Six joints in a prosthetic hand each need a return spring that lies along the joint's axis and turns the finger open again, which makes 240 a year, plus spares. Measured from the finger's centre line, one side of the joint can hold it at the middle, and the other side, where room is tightest, only from 7.1 mm outward; the finger is 18.6 mm wide at its narrowest joint, and the spring passes through a round journal of 5.8 mm radius that needs about 1 mm of wall. The joint turns through 90 degrees from the spring's relaxed position, thousands of times, and other surfaces carry the cord's thrust; about 0.05 N m is wanted when fully curled, and a fitter must be able to push a new one in from the side.

A rubber bar that twists does the job in the space given. I cut it from 4 mm cast polyurethane sheet, Shore 85A, by laser, which needs no mould and gives the flat outline in one pass.

The bar is 18.5 mm long and 8 mm wide. Its half diagonal is 4.5 mm, which leaves 1.3 mm round it for the journal's wall and the seat's clearance. Three full-width anchors, 3.2 mm in the middle and 2 mm at each end, stop it from turning in its seats. The end anchors start at 7.25 mm, where the other side can hold them.

Between them are two webs, 5.65 mm long and 3.5 mm wide. At 90 degrees they shear most at the middle of their 4 mm cut faces, by 0.73 × 3.5 × 1.57 / 5.65 = 71%, which this rubber bears, though the link remains a wear part. I estimate the torque at about 0.05 N m, to be tested.

The notches have rounded corners, because a tear would start at a sharp one.

The part in CadQuery (millimetres):

```python
"""Finger link."""

import cadquery as cq

FIT = 0.2  # keeps the radius of the notches' corners below the notches' depth
LINK_W, LINK_T = 8, 4
LINKS = {"Finger": (18.5, 3.2, 2, 3.5), "Little": (16.5, 3.2, 2, 2.5), "Thumb base": (30, 7, 6.5, 6), "Thumb end": (22, 6, 3, 6)}


def web_places(kind):
    """The length of a link's two webs, and where they lie."""
    length, middle, end, _ = LINKS[kind]
    web = (length - middle) / 2 - end
    return web, [(0, side * (middle + web) / 2) for side in (1, -1)]


kind = "Finger"

length, _, _, width = LINKS[kind]
web, places = web_places(kind)
notches = (
    cq.Workplane("XY")
    .pushPoints([(x + side * (LINK_W + width) / 2, y) for x, y in places for side in (1, -1)])
    .rect(LINK_W, web)
    .extrude(LINK_T / 2, both=True)
    .edges("|Z")
    .fillet(min(1.2, (LINK_W - width) / 2 - FIT))
)
bar = cq.Workplane("XY").box(LINK_W, length, LINK_T).edges("|Z").fillet(0.8).cut(notches)

result = bar
```
